Design the gear that turns a small rotary table by hand, 10 degrees for each turn of its worm. The worm is hardened steel, single start, right hand, 12 mm pitch diameter, module 1 in the normal section, 20 degree pressure angle. Its axis crosses at right angles, 24.06 mm from the table's.

Take heights from the worm's axis. The table's underside is 7.5 mm above it and a fixed iron boss 4 mm below. Between them the steel spindle offers a plain ground seat, 18.05 mm across. The cast room around is 58 mm wide. The worst twist from cutting is 3 N m, either way. It runs in grease, slowly, and the worm can be moved 0.13 mm in or out at assembly. We build 1,500 tables a year, one gear in each.

Ten degrees a turn from a single-start worm means 36 teeth, and with the worm's 4.8 degree lead the pitch diameter is 36.13 mm. Brass runs well against hard steel, and it is turned, bored and hobbed with a standard module 1 cutter.

The teeth are helical but straight across, without a throat. That keeps the hobbing simple and lets the wheel sit at any height; contact is small at first, and the hard worm beds it in.

The rim is 7 mm wide, which leaves 0.5 mm over the boss. At 3 N m the tooth force is 166 N and the tooth stress about 166 / (7 x 1 x 0.37) = 64 MPa. A 26 mm hub fills the space up to the table and lengthens the seat to 11 mm. The bore is 18 mm, a 0.05 mm press fit; carrying the twist needs only about 5 MPa of seat pressure.

The model, in build123d:

```python
"""Worm wheel."""

from math import acos, asin, cos, degrees, pi, radians, sin, sqrt, tan
from build123d import *

EDGE = 0.5


def polar(r, angle, centre=(0, 0)):
    return centre[0] + r * cos(radians(angle)), centre[1] + r * sin(radians(angle))


MODULE, TEETH, PRESSURE, BACKLASH, WORM_PD = 1, 36, 20, 0.04, 12
HELIX = degrees(asin(MODULE / WORM_PD))
LEAD = pi * MODULE / cos(radians(HELIX))
WHEEL_PD = TEETH * LEAD / pi
WORM_Z = 28
WHEEL_W = 7
WHEEL_HUB_D = 26
WHEEL_BORE = 18
STEP_Z = 35.5  # the table's underside; like WORM_Z, counted from the foot of the whole rotary table
UP = (Align.CENTER, Align.CENTER, Align.MIN)


def rod(d, z0, z1, mode=Mode.ADD):
    with Locations((0, 0, z0)):
        Cylinder(d / 2, z1 - z0, align=UP, mode=mode)


def rims(builder, *circles):
    """The round edges about the z axis, by diameter and height."""
    return [e for e in builder.edges().filter_by(GeomType.CIRCLE)
            if any(abs(2 * e.radius - d) + (e.arc_center - Vector(0, 0, z)).length < 1e-3 for d, z in circles)]


pressure = acos(1 / sqrt(1 + (tan(radians(PRESSURE)) / cos(radians(HELIX))) ** 2))
pitch, base = WHEEL_PD / 2, WHEEL_PD / 2 * cos(pressure)
root, twist = pitch - 1.25 * MODULE, degrees(WHEEL_W * tan(radians(HELIX)) / pitch)

def flank(r, side):
    roll = acos(min(base / r, 1))
    return polar(r, side * degrees((LEAD / 2 - BACKLASH) / WHEEL_PD + tan(pressure) - pressure - tan(roll) + roll))

with BuildSketch() as tooth:
    with BuildLine():
        left, right = (Spline([flank(root + k * 2.25 * MODULE / 5, side) for k in range(6)]) for side in (1, -1))
        ThreePointArc(left @ 1, (pitch + MODULE, 0), right @ 1)
        Polyline(left @ 0, (root - 1, 0), right @ 0)
    make_face()
with BuildSketch() as section:
    Circle(root)
    with PolarLocations(0, TEETH, -twist / 2):
        add(tooth.sketch)
with BuildPart() as wheel:
    add(Solid.extrude_linear_with_rotation(section.face().moved(Pos(Z=-WHEEL_W / 2)), (0, 0, 0), (0, 0, WHEEL_W), twist))
    rod(WHEEL_HUB_D, WHEEL_W / 2, STEP_Z - WORM_Z)
    Hole(WHEEL_BORE / 2)
    chamfer(rims(wheel, (WHEEL_BORE, STEP_Z - WORM_Z)), EDGE)

result = wheel.part
```
